The aircraft sprays 10 litres of crop chemical from a vessel slung under its battery carrier, and 200 are needed a year. From the aircraft's centre, y forward, eight hanging points lie at x = ±112, y = ±39 and ±71 mm; welded bosses 6 mm high there meet the carrier, 314 mm above the ground. Legs of 20 mm at y = ±62 mm leave 306 mm between them at the vessel's top and spread downward. A pump and hose need 45 mm below the outlet, clear of the ground. It is filled from a 35 mm spout past the carrier's sides, which reach x = ±176 mm for y between −79 and 79 mm, with corners rounded to 6 mm. It must drain with the nose 15 degrees down.

Rotomoulding in HDPE gives a closed, chemical-proof vessel from one simple mould, which suits 200 a year. The wall is 3 mm.

The body is 298 × 308 mm in plan, 4 mm clear of the legs at each side, and 183 mm deep. Filled standing level, it holds about 10.3 litres, as some 0.2 litres of air stay trapped under the grooved top, and it leaves 125 mm to the ground. The floor falls 19.5 degrees from the nose to a small sump at y = −51 mm, so it still runs downhill with the nose 15 degrees down. The 10 mm outlet is drilled there.

Two elbow necks rise at x = ±190, y = −99 mm, behind the legs and outside the carrier, so either side can be filled. They are moulded shut and opened to 40 mm afterwards. A shallow channel and a cross groove stiffen the flat top. The hanging points are near the side walls, which take the weight.

CAD program (FreeCAD, mm):

```python
"""Tank."""

import math
import FreeCAD as App
import Part
from FreeCAD import Vector

TANK = [(125, 60, 22, -51, 18), (175, 104, 112, 0, 45), (248, 149, 154, 0, 45), (308, 149, 154, 0, 45)]
TANK_INSIDE = [(1, 0.35), (0.8, 0.7), (0.25, 1), (-1, 1)]  # how far the wall lifts and narrows each section, in thicknesses
TANK_EDGES, TANK_WALL, TANK_PARTING = (10, 20, 20, 20), 3, 281
TANK_BOTTOM, TANK_TOP = TANK[0][0], TANK[3][0]
NECK_X = 190
NECK_Y = -99
NECK_D = 50
NECK_BEND = 34
NECK_TOP = 345
NECK_BORE = 40
NECK_THREAD = 15
NECK_SEAT = NECK_TOP - NECK_THREAD  # the thread is a welded-on ring
NECK_BLEND, CHANNEL, CHANNEL_DEPTH = 3, (60, 258), 4
RIB_W, RIB_DEPTH = 36, 5  # a cross groove stiffens the top
OUTLET = (0, TANK[0][3])
OUTLET_D = 10
UP = Vector(0, 0, 1)
DOWN = Vector(0, 0, -1)
EAST = Vector(1, 0, 0)


def rounded_rectangle(length, width, radius, centre):
    """A level wire with rounded corners."""
    x, y = length / 2 - radius, width / 2 - radius
    corners = [(x, y), (-x, y), (-x, -y), (x, -y)]
    arcs = [Part.makeCircle(radius, centre + Vector(cx, cy, 0), UP, 90 * i, 90 * i + 90)
            for i, (cx, cy) in enumerate(corners)]
    edges = []
    for i, arc in enumerate(arcs):
        following = arcs[(i + 1) % 4]
        edges += [Part.makeLine(arc.Vertexes[1].Point, following.Vertexes[0].Point), following]
    return Part.Wire(edges)


def drill(shape, diameter, start, way, depth):
    return shape.cut(Part.makeCylinder(diameter / 2, depth, start, way))


def tank_form(inset=0):
    """The tank with its two elbow necks and its channel, or what lies that far inside it."""
    levels = [section[0] + lift * inset for section, (lift, _) in zip(TANK, TANK_INSIDE)]

    # Elbow neck
    neck_radius = NECK_D / 2 - inset
    bend_x, bend_z = NECK_X - NECK_BEND, TANK_PARTING + NECK_BEND
    diagonal = NECK_BEND * math.sqrt(0.5)
    start = Vector(100, NECK_Y, TANK_PARTING)
    bend_start = Vector(bend_x, NECK_Y, TANK_PARTING)
    bend_middle = Vector(bend_x + diagonal, NECK_Y, bend_z - diagonal)
    bend_end = Vector(NECK_X, NECK_Y, bend_z)
    path = Part.Wire([
        Part.makeLine(start, bend_start),
        Part.Arc(bend_start, bend_middle, bend_end).toShape(),
        Part.makeLine(bend_end, Vector(NECK_X, NECK_Y, NECK_SEAT - inset)),
    ])
    profile = Part.Wire([Part.makeCircle(neck_radius)])
    profile.Placement = App.Placement(start, App.Rotation(Vector(0, 1, 0), 90))
    neck = path.makePipeShell([profile], True, False)

    # Body
    sections = []
    for z, (_, x, y, middle, corner), (_, narrow) in zip(levels, TANK, TANK_INSIDE):
        sections.append(rounded_rectangle(2 * (x - narrow * inset), 2 * (y - narrow * inset),
                                          corner - narrow * inset, Vector(0, middle, z)))
    tank = Part.makeLoft(sections, True, True)
    for z, radius in zip(levels, TANK_EDGES):
        rim = [e for e in tank.Edges if all(abs(v.Z - z) < 0.01 for v in e.Vertexes)]
        rim.sort(key=lambda e: e.CenterOfMass.y, reverse=True)  # from the straight back edge round
        tank = tank.makeFillet(radius - inset, rim)

    # Channel, its walls at 45 degrees
    length = CHANNEL[0] - 2 * CHANNEL_DEPTH + inset
    width = CHANNEL[1] - 2 * CHANNEL_DEPTH + inset
    floor = TANK_TOP - CHANNEL_DEPTH - inset
    rise = 2 * CHANNEL_DEPTH
    channel = Part.makeLoft([
        rounded_rectangle(length, width, 8, Vector(0, 0, floor)),
        rounded_rectangle(length + 2 * rise, width + 2 * rise, 8 + rise, Vector(0, 0, floor + rise)),
    ], True, True)
    tank = tank.cut(channel)

    # Cross groove, RIB_W wide at the top of its profile
    half = (RIB_W + inset) / 2
    floor = TANK_TOP - RIB_DEPTH - inset
    rise = 2 * RIB_DEPTH
    groove = Part.Face(Part.makePolygon([
        Vector(-NECK_X, rise - half, floor),
        Vector(-NECK_X, half - rise, floor),
        Vector(-NECK_X, half, floor + rise),
        Vector(-NECK_X, -half, floor + rise),
        Vector(-NECK_X, rise - half, floor),
    ]))
    tank = tank.cut(groove.extrude(EAST * (2 * NECK_X)))

    tank = tank.multiFuse([neck, neck.mirror(Vector(0, 0, 0), EAST)])
    # the seams where the necks leave the body
    seams = [e for e in tank.Edges if all(
        abs(math.hypot(v.Y - NECK_Y, v.Z - TANK_PARTING) - neck_radius) < 0.05 and abs(v.X) < bend_x - 1
        for v in e.Vertexes)]
    return tank.makeFillet(NECK_BLEND + inset, seams)


outside, inside = tank_form(), tank_form(TANK_WALL)
tank = outside.cut(inside)
for x in (-NECK_X, NECK_X):
    tank = drill(tank, NECK_BORE, Vector(x, NECK_Y, NECK_SEAT), DOWN, 2 * TANK_WALL)
tank = drill(tank, OUTLET_D, Vector(*OUTLET, TANK_BOTTOM), UP, 2 * TANK_WALL)

result = tank
Part.show(result)
```
